The moving end of a drag chain hangs beside a post on a robot's saddle. This part ties the two together at the post's top.

Requirements, measured from the post's centre:

- Post: 45 mm square, top level.
- Chain: runs past one side of the post, its centreline 68 mm away. It is 82 mm wide over its pins and 50 mm high, and its upper face is level with the post's top.
- Chain screws: two M6 from above, 44 and 92 mm out toward the chain, and 8 mm back toward the side where the leads leave.
- Load: about 50 N of chain and leads, with starts and stops from 600 mm/s.
- The end of the chain should be shielded at its sides.
- Yearly need: 60, for indoor use in dust.

Post and chain end at the same height, so one flat top can lie on both. I use 4 mm S235, laser-cut and folded into an inverted channel, which is welded to the post.

The 50 N acts 45 mm from the post's face: 2.3 N m. The top is 89 mm wide, but the post holds only 45 mm of that; on a section 45 mm wide and 4 mm thick it makes about 19 MPa. The flat top alone carries it.

The two sides hang 42 mm below the top's underside and shield the chain's end. Inside, the channel is 142 mm wide; post and chain together take 131.5, which leaves about 5 mm at each side. Its 89 mm length ends flush with the post on one side and runs on past the chain's end on the other.

Two 6.6 mm holes take the chain's screws from above, where a key reaches them freely.

CAD program (build123d, mm):

```python
"""Post head, placed as on the robot: the post's centre is at x = 622, y = -143, and its top at z = 0.

The chain lies toward +y of the post, and its leads leave toward -x.
"""

from math import cos, radians, sin
from typing import NamedTuple
from build123d import *

DOWN = (0, 0, -1)
RIGHT = (1, 0, 0)
STAND, HANG = (Align.CENTER, Align.CENTER, Align.MIN), (Align.CENTER, Align.CENTER, Align.MAX)
SIDES = (-1, 1)
CLEARANCE = {4: 4.5, 6: 6.6, 8: 9, 10: 11, 12: 13.5, 16: 17.5}
DRILL_POINT = 0.3  # length of a 118 degree point, in diameters
RUN_OUT = 3  # pitches of core hole under a blind thread
LEAD_IN = 0.5


class Holes(NamedTuple):
    """Like holes: the points where the tool enters, and the way it goes."""

    at: list
    d: float
    depth: float
    way: tuple = DOWN
    seat: tuple = ()
    pitch: float = 0
    reamed: bool = False
    blind: bool = False

    @property
    def core(self):
        return round(self.d - self.pitch, 1)


def clear(at, screw, depth, way=DOWN):
    return Holes(at, CLEARANCE[screw], depth, way)


CROSS_H = 80
CROSS_Z = 10
CROSS_TOP = CROSS_Z + CROSS_H
TRAY_Y = -75
TRAY_T = 3
POST_HEAD_X, POST_HEAD_Y, POST_HEAD_H, POST_HEAD_T = (556, 645), (-175, -25), 46, 4
LINK_PITCH = 58
LINK_H = 50
LINK_SCREW_PITCH = 48
TRAVEL_CHAIN = [0] * 17 + [3, 16, 49, 82, 115, 123, 126, 135, 168, 180, 180]
TRAVEL_CHAIN_X = -228


def chain_pins(headings):
    """The pins of a drag chain from its fixed end, in its own plane."""
    pins = [(0.0, 0.0)]
    for heading in headings:
        pins.append((pins[-1][0] + LINK_PITCH * cos(radians(heading)), pins[-1][1] + LINK_PITCH * sin(radians(heading))))
    return pins


TRAVEL_PINS = [(TRAVEL_CHAIN_X + u, TRAY_Y, CROSS_TOP + TRAY_T + LINK_H / 2 + v) for u, v in chain_pins(TRAVEL_CHAIN)]
POST_HEAD_HOLES = [clear([(TRAVEL_PINS[-1][0], TRAY_Y + s * LINK_SCREW_PITCH / 2, POST_HEAD_T) for s in SIDES], 6, POST_HEAD_T)]


def drill(*rows):
    """Cuts rows of holes into the part that is being built."""
    for row in rows:
        mouths = [Plane(p, z_dir=-Vector(row.way)) for p in row.at]
        with Locations(*mouths):
            Cylinder(row.d / 2, row.depth, align=HANG, mode=Mode.SUBTRACT)
            if row.seat:
                Cylinder(row.seat[0] / 2, row.seat[1], align=HANG, mode=Mode.SUBTRACT)
            if row.reamed:
                Cone(row.d / 2, row.d / 2 + LEAD_IN, LEAD_IN, align=HANG, mode=Mode.SUBTRACT)
        if row.blind:
            core, depth = row.core, row.depth + RUN_OUT * row.pitch
            with Locations(*[m.offset(-depth) for m in mouths]):
                Cylinder(core / 2, depth, align=STAND, mode=Mode.SUBTRACT)
                Cone(0, core / 2, DRILL_POINT * core, align=HANG, mode=Mode.SUBTRACT)


def folded(plane, corners, thickness, radius):
    """The section of a folded sheet, from the corners of its middle line and its inside radius."""
    with BuildSketch(plane) as section:
        with BuildLine():
            FilletPolyline(*corners, radius=radius + thickness / 2)
        trace(line_width=thickness)
    return section.sketch


near, far, top, low = POST_HEAD_Y[0] + POST_HEAD_T / 2, POST_HEAD_Y[1] - POST_HEAD_T / 2, POST_HEAD_T / 2, POST_HEAD_T - POST_HEAD_H
with BuildPart() as head:
    extrude(folded(Plane.YZ.offset(POST_HEAD_X[0]), [(near, low), (near, top), (far, top), (far, low)], POST_HEAD_T, POST_HEAD_T), amount=POST_HEAD_X[1] - POST_HEAD_X[0], dir=RIGHT)
    drill(*POST_HEAD_HOLES)

result = head.part
```
